A snow blower's chute stands on this gear ring and is turned by it at about 27 degrees per second, through a hardened pinion of 17 teeth, module 2.5, on a 20 rpm motor; the chute's torque is 15 N m, with shocks when it is iced up. The ring slides on a flat plastic washer of 116 mm bore and 146 mm outside, carries a welded tube of 120 mm outside and 116 bore on top, and holds three keepers below, each by two M5 screws on an 80.5 mm radius, 14 degrees apart, centred at -80, 80 and 200 degrees; two stop dogs, 24 mm wide, are welded under its rim at -12 and 252 degrees. The teeth run in the open, in grit and salt, and 200 rings are needed a year.

Twenty rpm down to 27 degrees per second is about 4.4 to 1, so the ring gets 74 teeth and a pitch diameter of 185 mm. The tooth force is 15 / 0.0925 = 162 N, small for bending but hard on the flanks: with shocks I estimate 560 MPa of contact pressure. Mild steel would wear under that, so I take 5 mm wear plate of 450 HB, which is hard as delivered and needs no heat treatment that could warp a thin ring.

The laser cuts teeth, bore and holes together. Its accuracy, and ice, call for play, so the teeth are thinned by 0.5 mm. The bore is 116 mm, flush with the tube above. The six 5.5 mm holes leave about 6 mm to the tooth roots.

This plate can crack beside a cold or damp weld, so it is welded dry and at room temperature; at 5 mm it needs no preheating. The teeth stay free of paint.

The model, in CadQuery:

```python
"""Chute ring. Of wear plate, against a hardened pinion: at the rated torque, with shocks, the flanks carry 560 MPa."""

import math
import cadquery as cq

HEAD_T = 2
NECK_R = 60
RING_T = 5
RING_MODULE = 2.5
RING_TEETH = 74
RING_BACKLASH = 0.5
KEEPER_ANGLES = (-80, 80, 200)
KEEPER_SCREW_R = 80.5
KEEPER_SCREW_ANGLE = 7
CLEAR = {3: 3.4, 4: 4.5, 5: 5.5, 6: 6.6, 8: 9, 10: 11}
SIDES = (-1, 1)  # the two screws of a keeper, either side of its middle


def sin(angle):
    return math.sin(math.radians(angle))


def cos(angle):
    return math.cos(math.radians(angle))


def polar(radius, angle):
    return (radius * cos(angle), radius * sin(angle))


def half_tooth(r, pitch_r, teeth, backlash):
    """Half the angle that an involute tooth of 20 degrees takes up at the radius r."""
    pressure, involute = math.radians(20), lambda angle: math.tan(angle) - angle
    return math.degrees(math.pi / 2 / teeth - backlash / 2 / pitch_r + involute(pressure) - involute(math.acos(min(pitch_r * math.cos(pressure) / r, 1))))


def gear_outline(module, teeth, backlash):
    """Spur teeth, seen along the axis; one points along +x."""
    pitch_r = module * teeth / 2
    base, tip, root = pitch_r * cos(20), pitch_r + module, pitch_r - 1.25 * module
    half = lambda r: half_tooth(r, pitch_r, teeth, backlash)
    low, step = max(base, root), 360 / teeth
    outline = cq.Workplane("XY").moveTo(*polar(root, -half(low)))
    for k in range(teeth):
        mid = 360 * k / teeth
        flank = lambda s: [polar(r, mid + s * half(r)) for r in (low, 0.55 * low + 0.45 * tip, tip)]
        rise, fall = flank(-1), flank(1)[::-1]
        if low > root:
            outline = outline.lineTo(*rise[0])
        outline = (
            outline.threePointArc(rise[1], rise[2])
            .threePointArc(polar(tip, mid), fall[0])
            .threePointArc(fall[1], fall[2])
        )
        if low > root:
            outline = outline.lineTo(*polar(root, mid + half(low)))
        outline = outline.threePointArc(polar(root, mid + step / 2), polar(root, mid + step - half(low)))
    return outline.close()


KEEPER_SCREWS = [polar(KEEPER_SCREW_R, a + s * KEEPER_SCREW_ANGLE) for a in KEEPER_ANGLES for s in SIDES]

ring = (
    gear_outline(RING_MODULE, RING_TEETH, RING_BACKLASH)
    .moveTo(0, 0)
    .circle(NECK_R - HEAD_T)
    .pushPoints(KEEPER_SCREWS)
    .circle(CLEAR[5] / 2)
    .extrude(RING_T)
)

result = ring
```
